To keep the two shells of a ballast grab in step, a toothed segment fixed to one shell's side plate meshes with a partner on the other shell, 175 mm away centre to centre, at 1:1 over 75° of opening. The partner has module 12.5, a 25° pressure angle and a tooth on the line of centres when the grab is shut; both turn with their 50 mm pins. There is 49 mm between the side plate and the fixed column, the other shell's side plate lies in the same plane as this one's, and a jam puts 167 kN on the pitch circle in stony dust; 80 a year.

The jam load decides the steel. At 46 mm thick, and with one tooth loaded at its tip, for a Lewis factor of about 0.3, 167,000/(46 × 12.5 × 0.3) gives about 970 MPa at the root, far above structural steel. Wear plate of 450 HB yields at about 1,200 MPa, so it carries this with little to spare, and can still be welded to the side plate.

The 46 mm leaves 3 for side play and a shim. Only four teeth mesh over the 75°, and a fifth stands spare beside them, so the rest is a 90 mm hub. The teeth stand half a pitch off the line of centres, to put a gap where the partner has its tooth. Each is thinned for 1 mm of backlash in the pair, and 5.5 mm fillets ease the roots.

Outside the pitch circle the teeth are cut back 2.5 mm on the welded face, since they pass the other shell's side plate. Two 12 mm dowel holes in that face centre and clock the segment before welding. The blank is flame-cut, its flanks are milled, and the bore is reamed after welding.

The model, in CadQuery:

```python
"""Trailing gear."""

from math import acos, atan2, cos, degrees, hypot, pi, radians, sin, tan
import cadquery as cq

PIVOT_X = 87.5                        # half the distance between the shell pivots, and so the pitch radius
EDGE = 1                              # lead-in chamfer of the bore
PIVOT_D = 50
DOWEL_D = 12
DOWEL_HOLE_L = 18
MODULE, GEAR_TEETH, PRESSURE_ANGLE, BACKLASH, GEAR_T, ROOT_FILLET = 12.5, 14, 25, 1, 46, 5.5
GEAR_DOWEL_R, GEAR_DOWEL_ANGLES = 48, (110, 210)        # two dowels centre and clock each segment on its side plate
GEAR_PITCH = 360 / GEAR_TEETH
GEAR_TIP_R, GEAR_ROOT_R = PIVOT_X + MODULE, PIVOT_X - 1.25 * MODULE
TIP_SETBACK = 2.5                     # the tooth tips pass this far from the other shell's side plate
SEGMENT_TEETH, SEGMENT_SPAN, HUB_D, HUB_FILLET = 5, (80, 242), 90, 8
TRAILING_TOOTH = 180 - 2.5 * GEAR_PITCH


def polar(r, angle):
    return (r * cos(radians(angle)), r * sin(radians(angle)))


def on_circle(edge, r):
    """Whether an upright edge stands on the circle of radius r about Z."""
    return abs(hypot(edge.Center().x, edge.Center().y) - r) < 0.01


def direction(edge):
    """The angle about Z at which an upright edge stands, from 0 to 360."""
    return degrees(atan2(edge.Center().y, edge.Center().x)) % 360


GEAR_DOWELS = [polar(GEAR_DOWEL_R, angle) for angle in GEAR_DOWEL_ANGLES]

base = PIVOT_X * cos(radians(PRESSURE_ANGLE))
involute = lambda r: tan(acos(base / r)) - acos(base / r)
half = lambda r: degrees((pi * MODULE - BACKLASH) / (4 * PIVOT_X) + involute(PIVOT_X) - involute(r))
radii = [base + (GEAR_TIP_R - base) * (k / 6) ** 1.5 for k in range(7)]
start, end = SEGMENT_SPAN

right = [polar(r, -half(r)) for r in radii]
left = [polar(r, half(r)) for r in reversed(radii)]
tooth = cq.Workplane("XY").lineTo(*right[0])
for k in (0, 2, 4):
    tooth = tooth.threePointArc(right[k + 1], right[k + 2])
tooth = tooth.threePointArc((GEAR_TIP_R, 0), left[0])
for k in (0, 2, 4):
    tooth = tooth.threePointArc(left[k + 1], left[k + 2])
tooth = tooth.close().extrude(GEAR_T)

gear = (
    cq.Workplane("XY")
    .lineTo(*polar(GEAR_ROOT_R, start))
    .threePointArc(polar(GEAR_ROOT_R, (start + end) / 2), polar(GEAR_ROOT_R, end))
    .close()
    .extrude(GEAR_T)
    .union(cq.Workplane("XY").circle(HUB_D / 2).extrude(GEAR_T))
    .edges("|Z")
    .filter(lambda e: on_circle(e, HUB_D / 2) and abs(e.Center().y) > 1)
    .fillet(HUB_FILLET)
)
for k in range(SEGMENT_TEETH):
    gear = gear.union(tooth.rotate((0, 0, 0), (0, 0, 1), TRAILING_TOOTH + k * GEAR_PITCH))
gear = (
    gear.edges("|Z")
    .filter(lambda e: on_circle(e, GEAR_ROOT_R) and start + 1 < direction(e) < end - 1)
    .fillet(ROOT_FILLET)
)

groove = (
    cq.Workplane("XY", origin=(0, 0, GEAR_T - TIP_SETBACK))
    .circle(2 * PIVOT_X)
    .circle(PIVOT_X)
    .extrude(2 * TIP_SETBACK)
)
bore = cq.Workplane("XY").circle(PIVOT_D / 2).extrude(GEAR_T)

result = (
    gear.cut(bore)
    .cut(groove)
    .edges("%CIRCLE")
    .filter(lambda e: abs(e.radius() - PIVOT_D / 2) < 0.01)
    .chamfer(EDGE)
    .faces(">Z")
    .workplane(origin=(0, 0, GEAR_T))
    .pushPoints(GEAR_DOWELS)
    .hole(DOWEL_D, DOWEL_HOLE_L)
)
```
